Three places on a camera gimbal end in an open round hole with motor screws and thin wires behind it. I want them closed neatly, so that fingers and gravel stay out.

Each hole is 18 mm in diameter in the flat end of a printed plastic cup 26.5 mm across. Inside there is at least 6 mm of depth, but the screw heads and leads need the inner 4. Outside, stay within 2 mm of the face, because the camera swings close by. The cap carries no load beyond a knock in handling. The depot has to get it off again to reach the screws, without breaking the cup. That makes 300 a year.

Nothing loads this cap, so fit and looks decide. It is turned from 6061 bar and black anodised, which gives a cleaner round edge than a printed lid and survives being prised off.

A plug of 17.5 mm drops into the 18 mm hole and centres the cap to within 0.25 mm. A plug of 17.9 mm wouldn't surely fit: a printed hole of this size can come out 0.3 mm small, at 17.7 mm, and such a plug is then 0.2 mm too large. At 17.5 mm it still has 0.2 mm of play there. It goes in by 1.2 mm, well short of the wires, and has a small lead-in. A flange of 20 mm covers the edge of a true 18 mm hole by 1 mm all round, and by at least 0.75 mm where the cap sits to one side. It stands 1 mm proud, half of what the camera's swing allows, and its edge is bevelled by 0.5 mm.

The plug is loose on purpose. A dab of silicone holds the cap, and a thin blade under the flange lifts it. Screws or a snap rim would ask more of the thin plastic cup. Four 1.5 mm holes on a 7 mm circle are drilled through in a jig.

CAD program (build123d, mm):

```python
"""Joint cap."""

import math
from build123d import *

CAP_PLAY = 0.5  # a printed bore can come out 0.3 small
CAP_BORE = 18
CAP_D = 20
CAP_HOLES = (1.5, 7)
BASE = (Align.CENTER, Align.CENTER, Align.MIN)
CUT = Mode.SUBTRACT


def sin(a):
    return math.sin(math.radians(a))


def cos(a):
    return math.cos(math.radians(a))


def circle_of(r, count, start=0):
    return [(r * cos(start + 360 * k / count), r * sin(start + 360 * k / count)) for k in range(count)]


def posts(d, points, z0, z1, mode=Mode.ADD):
    with Locations([(x, y, z0) for x, y in points]):
        Cylinder(d / 2, z1 - z0, align=BASE, mode=mode)


def outline(corners, plane=Plane.XY):
    """A sketch through corners (x, y) or (x, y, radius)."""
    with BuildSketch(plane) as sketch:
        with BuildLine():
            Polyline([c[:2] for c in corners], close=True)
        make_face()
        for x, y, r in (c for c in corners if len(c) > 2):
            fillet(sketch.vertices().sort_by_distance((x, y, 0))[0], r)
    return sketch.sketch


def spin(profile, axis=Axis.Z, mode=Mode.ADD):
    """Revolves a profile of (radius, place along the axis)."""
    revolve(outline(profile, Plane(axis.position, x_dir=Plane(axis.position, z_dir=axis.direction).x_dir,
                                   z_dir=Plane(axis.position, z_dir=axis.direction).x_dir.cross(axis.direction))), axis, mode=mode)


CAP_PROFILE = [((CAP_BORE - CAP_PLAY) / 2 - 0.3, -1.2), ((CAP_BORE - CAP_PLAY) / 2, -0.9), ((CAP_BORE - CAP_PLAY) / 2, 0), (CAP_D / 2, 0), (CAP_D / 2, 0.5), (CAP_D / 2 - 0.5, 1)]

with BuildPart() as cap:
    spin([(0, -1.2), *CAP_PROFILE, (0, 1)])
    posts(CAP_HOLES[0], circle_of(CAP_HOLES[1] / 2, 4, 45), -1.2, 1, CUT)

result = cap.part
```
